- Seat for a 5 mm glass ball in the non-return valves of a hand dispenser. Each pump has two, suction and delivery: 20,000 a year.
- Pocket: 8.0 mm bore, 4 mm deep, in a plastic casing. The ring must hold and seal there by itself.
- In the suction valve the ball's side faces the open end of the pocket, and a three-armed retainer, 8 mm across, rests on it.
- In the delivery valve the ring goes in the other way round, and a washer of 7 mm bore bears on its back.
- Passage at least 3 mm.
- The suction ball closes by its weight alone; the delivery ball has a spring of 0.25 N.
- Up to 1.3 bar on the closed ball, about 100 strokes a day.
- Water and ethanol, 15 to 40 °C.

A ball that closes by its own weight seals only on a true, smooth seat that keeps its shape. Alumina is hard enough for the glass ball not to dent it. The ring is pressed and fired, then its outside and cone are ground.

- **Cone:** 30° to the axis, from 6 mm at the mouth down to the 3.5 mm passage. The ball touches it at 5 x cos 30° = 4.33 mm, well inside both edges.
- **Load:** that circle has 14.7 mm², so 1.3 bar presses the ball with 0.13 x 14.7 = 1.9 N.
- **Outside:** 8.1 mm, 0.1 mm larger than the pocket. The plastic stretches round it, which holds and seals the ring.
- **Height:** 4 mm, flush with the pocket.
- **Edges:** both outer edges are eased, because the ring is pressed in back first in one valve and cone first in the other.
- **Faces:** the flat round the cone's mouth is about 0.9 mm wide and carries the retainer's arms.

The model, in build123d:

```python
"""Valve seat. Alumina ring with a ground cone for the ball"""

from math import radians, tan
from build123d import *

PASSAGE = 3.5
SEAT_D, SEAT_H, SEAT_MOUTH, SEAT_ANGLE, SEAT_PRESS = 8, 4, 3, 30, 0.1


def revolved(points, start=0, arc=360):
    """An outline of (r, z) turned about Z through arc degrees from start."""
    with BuildPart() as body:
        with BuildSketch(Plane.XZ.rotated((0, 0, start))):
            Polygon(*points, align=None)
        revolve(axis=Axis.Z, revolution_arc=arc)
    return body.part


stock = 0

r, mouth = (SEAT_D + SEAT_PRESS) / 2 + stock, SEAT_MOUTH - stock
cone = (mouth - PASSAGE / 2) / tan(radians(SEAT_ANGLE))

result = revolved([(PASSAGE / 2, 0), (r - 0.2, 0), (r, 0.4), (r, SEAT_H - 0.3), (r - 0.15, SEAT_H), (mouth, SEAT_H), (PASSAGE / 2, SEAT_H - cone)])
```
